- The board under the playing surface of a foosball table. It must stay flat: the men's feet pass 6 mm above its top face.
- Datum: centre of the top face, X along the table.
- Side walls: inner faces at Y ±343, each with a groove 12.5 mm wide and 6 mm deep.
- Goal walls: front faces at X ±592, 18 mm thick, with a goal 200 mm wide. At board level their opening widens to 224 mm. The ball must roll through to the wall's back face.
- Two beams, 18 mm thick, cross below at X ±200. Their top edges lie 9 mm below the datum face.
- A wedge fills each corner, 240 mm along both walls. Its thin edge is 4 mm thick and must end flush with the top.
- A 1 mm sheet is glued over everything.
- Load: a hand pressing with 200 N. Indoors. 3,000 a year.

A 12 mm MDF board fits the side grooves with 0.5 mm of play and, with the beams below, needs no more thickness. It is 697 mm wide, so each edge reaches 5.5 mm into its groove.

At each end a tongue 200 mm wide runs 18 mm through the goal wall, so the ball crosses no joint in the goal mouth. The router leaves 5.5 mm radii at the tongue's roots, and the wider opening in the wall gives them room.

The corners are sunk 4 mm for the wedges, leaving 8 mm of board. Each recess runs out over the board's edges, so there are no inside corners to square up. It also sinks a 15 mm triangle at the tongue's outer corner, which the sheet bridges. The board is then turned over for two beam grooves, 18.5 mm wide and 3 mm deep, which also run out at both edges. They place the beams for gluing and leave 9 mm above.

The model, in FreeCAD:

```python
"""Playfield."""

from math import radians, sin
import FreeCAD as App
import Part
from FreeCAD import Vector

INNER = 686
BOARD_T = 18
GOAL_X = 592
GOAL_W = 200
THIN_T = 12
GROOVE, PLAY, ROUTED_R = 6, 0.5, 5.5  # depth, play and corner of all housings
SPAN = INNER + 2 * (GROOVE - PLAY)  # of the boards that are housed in both sides
BEAM_X = 200
BEAM_SINK = 3
RAMP = 240
RAMP_SINK = 4  # depth to which the corner wedges are let into the board
RAMP_RUN = RAMP * sin(radians(45))
DADO_W = BOARD_T + PLAY


def corner_places():
    """The field's corners, each with X along the ramp's low edge and Y toward the field."""
    return [App.Placement(Vector(sx * GOAL_X, sy * INNER / 2, 0), App.Rotation(Vector(0, 0, 1), angle))
            for sx, sy, angle in ((1, 1, 135), (-1, 1, 225), (-1, -1, 315), (1, -1, 45))]


board = Part.makeBox(2 * GOAL_X, SPAN, THIN_T, Vector(-GOAL_X, -SPAN / 2, -THIN_T))
tongues = Part.makeBox(  # tongues on the goal sills
    2 * (GOAL_X + BOARD_T), GOAL_W, THIN_T,
    Vector(-GOAL_X - BOARD_T, -GOAL_W / 2, -THIN_T),
)
part = board.fuse(tongues).removeSplitter()

inner_corners = []
for edge in part.Edges:
    c = edge.CenterOfMass
    if abs(c.x) < GOAL_X + 1 and abs(c.y) < GOAL_W and abs(c.z + THIN_T / 2) < 0.01:
        inner_corners.append(edge)
part = part.makeFillet(ROUTED_R, inner_corners)

ramp = Part.makeBox(2 * RAMP, 2 * RAMP_RUN, 2 * RAMP_SINK, Vector(-RAMP, -RAMP_RUN, -RAMP_SINK))
for place in corner_places():
    ramp.Placement = place
    part = part.cut(ramp)

for x in (-BEAM_X, BEAM_X):
    beam_groove = Part.makeBox(
        DADO_W, SPAN + 2 * GROOVE, BEAM_SINK,
        Vector(x - DADO_W / 2, -SPAN / 2 - GROOVE, -THIN_T),
    )
    part = part.cut(beam_groove)

result = part.removeSplitter()
Part.show(result)
```
